Design the closure for the inner end of a tube that houses a motor controller on a crop-spraying drone. It keeps spray and dust out where the controller's leads leave.

- Tube: 38 mm outside, 34 mm bore, end cut square. Its axis is level with the top of a 3 mm base plate.
- The tube lies in a slot of that plate, 40 mm wide, which runs on 3 mm past the tube's end. That end of the slot must be shut too.
- Leads, measured from the tube's axis: two of 3.6 mm, 3.6 mm to each side and 9 mm up; one of 2 mm, in the middle and 14.5 mm up. All must be held tight.
- The controller starts 48 mm inside the tube.
- Fitted by hand; must stay in under vibration.
- Rain, rinsing and pesticide.
- Four per machine, 800 a year.

One soft piece can seal the bore, the slot's end and three leads, so I mould it in EPDM, which stands water, weather and water-based pesticide. The oils and solvents in some pesticides swell it, so splashes are rinsed off after each day's work, and a swollen bung is changed. Compression moulding suits a short, round shape with cored holes.

The plug is 34.6 mm in a 34 mm bore, a squeeze of 0.3 mm all round, and 4 mm long with a chamfer to start it. Behind it a 41 mm flange covers the tube's end. The flange is 3.8 mm thick in the 3 mm left between tube and slot end, so it is pressed by 0.8 mm; at 41 mm it also presses on the sides of the 40 mm slot.

Each lead hole is 0.2 mm smaller than its lead: 3.4, 3.4 and 1.8 mm. The smallest, near the rim, still has 1.9 mm of rubber outside it.

The leads' plugs don't pass such holes, so the leads are laid in from the side, by a slit from each hole straight up to the rim, through plug and flange. A blade cuts the slits after moulding and takes no rubber out; the model draws them 0.1 mm wide to show their place. The squeeze in the bore closes them again.

The model, in OpenSCAD:

```openscad
// Stub bung. Shuts the tube's inner end and the end of the plate's slot, and grips the controller's leads.
// The origin is on the tube's axis, at its end; z points into the tube, and y up.

$fn = 96;

BUNG_D = 41;
BUNG_T = 3.8;
BUNG_PLUG_D = 34.6;
BUNG_PLUG_L = 4;
ESC_LEADS = [[3.6, -3.6, 9], [3.6, 3.6, 9], [2, 0, 14.5]];  // diameter, x, y
LEAD_GRIP = 0.2;
SLIT = 0.1;  // as drawn; a blade cuts the slits after moulding, and takes no rubber out

// A half section (r, z) turned about z.
module lathe(points) {
    rotate_extrude() polygon(points);
}

module bung() {
    r = BUNG_PLUG_D / 2;
    difference() {
        lathe([
            [0, -BUNG_T], [BUNG_D / 2, -BUNG_T], [BUNG_D / 2, 0], [r, 0],
            [r, BUNG_PLUG_L - 1], [r - 0.8, BUNG_PLUG_L], [0, BUNG_PLUG_L]
        ]);
        for (lead = ESC_LEADS)  // each lead is laid in through a slit that runs up to the rim
            translate([lead[1], lead[2], 0]) {
                cylinder(d = lead[0] - LEAD_GRIP, h = BUNG_D, center = true);
                translate([-SLIT / 2, 0, -BUNG_D / 2])
                    cube([SLIT, BUNG_D / 2, BUNG_D]);
            }
    }
}

bung();
```
